A pool robot must be nearly weightless in water and stay upright. This part gives lift high up, inside the removable filter lid.

- Lift: at least 5 N of displaced water, down to 2.5 m, for years.
- It is bonded to a flat plate that closes the lid from below.
- Datum: on that plate, at the middle of the lid's rear edge.
- The lid's rear edge leans back from there, 31 mm in 99 of height. Nothing may stand out behind it.
- Posts, 13.4 mm across, stand 64 either side, 32 ahead, and 42 either side, 112 ahead.
- The lowest thing overhead is a grip cup, 75 above the plate.
- Water flows freely round it; chlorine, 0 to 45 °C.
- 20,000 a year.

Five newtons of lift means about half a litre, so the block fills most of the width between the rear posts. It is 108 mm wide, which leaves 3 mm to each rear post, 86 long and 66 high. With its taper and rounded corners that is about 0.58 L, or 5.7 N before its own weight.

It starts 1 mm ahead of the lid's rear edge and leans away from it, so it can't catch when the lid is lifted out. Nine millimetres stay free under the grip cup.

The foam must be closed-cell: open cells would fill, and the lift would be gone after one dive. Foaming each block in a shut mould gives it a skin on every face, where a block cut from sheet would have open cells. The mould asks for 2° of draft, corners of 10 mm and a 3 mm round along the top. The wide foot gives 92 cm² to bond. How much lift it loses under pressure over the years must be tested.

The model, in build123d:

```python
"""Lid float. The origin is the middle of its foot, 44 mm ahead of the datum at the lid's rear edge; x runs across, y to the rear, z up.
The last entry of LID_FLOAT is the foot's place in the robot, which the shape doesn't use."""

from build123d import *

UP = (0, 0, 1)
LEFT = (1, 0, 0)
ASTERN = (0, 1, 0)
FINE = 0.6
DECK_Z = 161
LID_FLOAT = (108, 86, 66, (0, -20, DECK_Z))


def pad(w, l, r, at, length, way=UP, angle=FINE, across=None):
    """A drafted block, w by l at its root with corners of r, that narrows along way. w lies along x, or along y if way does."""
    with BuildPart() as block:
        with BuildSketch(Plane(at, x_dir=across or (ASTERN if way[0] else LEFT), z_dir=way)):
            RectangleRounded(w, l, r) if r else Rectangle(w, l)
        extrude(amount=length, taper=angle)
    return block.solid()


def foam_block(w, l, h, _):
    with BuildPart() as block:
        add(pad(w, l, 10, (0, 0, 0), h, angle=2))
        fillet(block.edges().group_by(Axis.Z)[-1], 3)
    return block.part


result = foam_block(*LID_FLOAT)
```
